Half of a two-blade folding propeller that turns clockwise seen from above, this blade must give 66 N of lift at 3,300 rpm, with at most 3 N m of torque. It pivots 34 mm from the shaft's axis on a 6 mm bolt in a bronze bush, 10 mm outside and 8 mm long, between washers 8 mm apart; a hub 36 mm across stands on the shaft's axis, and the tip must stay within 430 mm of it to clear the next rotor. It flies in rain, dust and pesticide, and gets knocked on the road. Yearly need: 60,000.

A twisted blade at 60,000 a year is a moulding job, and PA6-GF30 stands knocks. The tip lies 419 mm from the shaft, because a larger disc needs less power for the same lift.

The blade has 229 mm of pitch and 6.3% camber. The chord peaks at 68 mm, 155 mm from the shaft, and falls to 16 mm at the tip. Both edges keep a land of about 1 mm so that the mould fills. I estimate 67 N at 3,300 rpm, to be tested.

The blade weighs about 89 g, centred 192 mm out, so it pulls 0.089 × 0.192 × 346² = 2.0 kN. Over about 98 mm² at the neck that is 20 MPa; bending and fatigue still need a test.

The eye is 28 mm wide, which leaves 2 mm to the hub. Bored 10 mm for the bush, it sees 25 MPa of bearing pressure instead of 42 on the bare bolt. Recesses leave a 5.6 mm web, so the root has no thick lump to sink.

CAD program (CadQuery, mm):

```python
"""CW blade. The origin is on the pivot's axis, halfway through the root's thickness; x points to the tip, z up, and the shaft's axis is at x = -34."""

import math
import cadquery as cq

SIDES = (-1, 1)
PROP_R = 419
PROP_PITCH = 229
PIVOT_R = 34
CAMBER = 0.063  # of the chord; the propeller's two blades together give about 70 N at 2400 rpm, 135 N at 3300 rpm
AEROFOIL = [(0, 0, 0.02), (0.08, 0.36, 0.62), (0.3, 0.94, 1), (0.65, 0.83, 0.66), (1, 0, -0.04)]
BLADE_T = 8
BLADE_ROOT = 14
BLADE_BUSH = 10  # a bronze bush spreads the blade's pull of 2.0 kN in its eye
BLADE_SHANK, BLADE_WEB, BLADE_RECESS = 23, 5.6, (15, 23)  # the recess in each face of the root
BLADE_ROWS = [(54, 26, 0.5, 5.2, 0, 0), (68, 28, 0.47, 5.6, 0.15, 0), (92, 45, 0.41, 5.8, 0.65, 0), (120, 62, 0.38, 5.8, 0.97, 0),
              (155, 68, 0.37, 5.5, 1, 0.3), (200, 65, 0.37, 5, 1, 1), (260, 57, 0.37, 4.3, 1, 2), (320, 47, 0.37, 3.5, 1, 3.2),
              (370, 37, 0.36, 2.8, 1, 4.4), (402, 27, 0.3, 2.2, 1, 5.3), (PROP_R, 16, 0.1, 1.8, 1, 6)]


def blade_stations():
    """For each row: a plane across the blade with x along the chord from the leading edge, the chord, the camber and the thickness."""
    stations = []
    for radius, chord, ahead, thick, share, rise in BLADE_ROWS:
        angle = share * math.atan(PROP_PITCH / (2 * math.pi * radius))
        back = cq.Vector(0, -math.cos(angle), -math.sin(angle))
        origin = cq.Vector(radius - PIVOT_R, 0, rise) - back * (ahead * chord)
        stations.append((cq.Plane(origin, back, cq.Vector(-1, 0, 0)), chord, share * CAMBER * chord, thick))
    return stations


def blade_curve(chord, camber, thick, side):
    """A section's back (side 1), face (-1) or mean line (0); both edges keep a land of about 1 mm."""
    points = [cq.Vector(u * chord, arch * camber + side * (1 + v * (thick - 1)) / 2, 0) for u, arch, v in AEROFOIL]
    return cq.Edge.makeSpline(points, parameters=[0, 0.16, 0.38, 0.69, 1])


def blade_section(plane, *section):
    """The closed outline of the blade at a station."""
    lower, upper = (blade_curve(*section, side) for side in SIDES)
    outline = cq.Wire.assembleEdges([
        lower,
        cq.Edge.makeLine(lower.endPoint(), upper.endPoint()),
        upper,
        cq.Edge.makeLine(upper.startPoint(), lower.startPoint()),
    ])
    return outline.moved(plane.location)


def root_profile(z, width, hole):
    """A round end about the pivot that runs straight on to the shank's end, with a hole on the pivot's axis."""
    r = width / 2
    return (
        cq.Workplane("XY", origin=(0, 0, z))
        .moveTo(0, r)
        .lineTo(BLADE_SHANK, r)
        .lineTo(BLADE_SHANK, -r)
        .lineTo(0, -r)
        .threePointArc((-r, 0), (0, r))
        .close()
        .moveTo(0, 0)
        .circle(hole / 2)
    )


def make_ccw_blade():
    loft = cq.Solid.makeLoft([blade_section(*station) for station in blade_stations()])
    root = root_profile(0, 2 * BLADE_ROOT, BLADE_BUSH).extrude(BLADE_T / 2, both=True)
    blade = cq.Workplane(obj=loft).union(root)
    for s in SIDES:  # leaves a web between the eye's hub and rim
        recess = root_profile(s * BLADE_WEB / 2, BLADE_RECESS[1], BLADE_RECESS[0]).extrude(s * BLADE_T)
        blade = blade.cut(recess)
    return blade


result = make_ccw_blade().mirror("XZ")
```
